A metal stirrup runs under the arch of a soldier's boot and passes an exoskeleton's load to the ground; this piece gives it grip. The stirrup's underside is flat over 104 mm across the foot and 76 mm along it, and turns up at both sides with an 8 mm outer radius. It has four 3.1 mm holes, at 46 mm to either side of the middle and 12 mm fore and aft. The boot's heel and ball touch the ground 5 mm below that face. Up to 1.1 kN comes down at each hard step, on rock, mud and wet steel from -30 to 50 °C. We need 400 a year.

To meet the ground level with heel and ball, the tread is 5 mm deep: a 1 mm base and 4 mm cleats. It is moulded in chloroprene rubber, which stands weather and oil. Every cleat has 5° of draft, so it leaves the cavity cleanly.

Twenty swept cleats, each 15 × 10 mm, grip both along and across the foot. Their tips total about 2,550 mm², so 1.1 kN presses with 0.4 MPa. The two middle rows leave out their end cleats, and the rivets go there. Their heads sit on the thin base, about 2 mm above the ground. The base is also bonded to the stirrup over its whole face, since four rivets near the sides can't keep 1 mm of rubber from peeling at the front and back edges. The base is 106 × 76 mm, so it covers the whole flat and runs 1 mm past the start of each bend, where the metal has risen by only 0.06 mm.

The model, in CadQuery:

```python
"""Tread."""

import cadquery as cq

RIVET_PLAY = 0.1
TREAD, TREAD_X, TREAD_BASE, CLEAT_DRAFT, CLEAT = 5, 53, 1, 5, (15, 10, 3)      # cleats: width, length, sweep
CLEAT_ROWS = {(9, 27, 45): (-28, 28), (9, 27): (-9, 9)}      # places across, by places along
TREAD_RIVETS = [(46, -12), (46, 12)]
STIRRUP_FRONT, STIRRUP_BACK = -38, 38


def both_sides(half):
    """A whole outline from the corners of its half at +x."""
    return half + [(-x, *rest) for x, *rest in reversed(half)]


w, length, sweep = (v / 2 for v in CLEAT)
corners = [(0, -length - sweep), (w, sweep - length), (w, length + sweep), (0, length - sweep), (-w, length + sweep), (-w, sweep - length)]
profile = cq.Sketch().polygon(corners + corners[:1]).vertices().fillet(1)

# one cleat, drawn out a little too long and trimmed to the depth of the tread
cleat = (
    cq.Workplane("XY")
    .placeSketch(profile)
    .extrude(TREAD + 1, taper=CLEAT_DRAFT)
    .intersect(cq.Workplane("XY").box(4 * w, 4 * length, TREAD, centered=(True, True, False)))
    .rotate((0, 0, 0), (0, 1, 0), 180)
    .solids()
    .val()
)
spots = sorted({(s * x, y) for xs, ys in CLEAT_ROWS.items() for x in xs for y in ys for s in (1, -1)})
cleats = cq.Workplane("XY").pushPoints(spots).eachpoint(lambda loc: cleat.moved(loc))

result = (
    cq.Workplane("XY")
    .rect(2 * TREAD_X, STIRRUP_BACK - STIRRUP_FRONT)
    .extrude(-TREAD_BASE)
    .edges("|Z")
    .fillet(3)
    .faces(">Z")
    .workplane(origin=(0, 0, 0))
    .pushPoints(both_sides(TREAD_RIVETS))
    .hole(3 + RIVET_PLAY)
    .union(cleats)
)
```
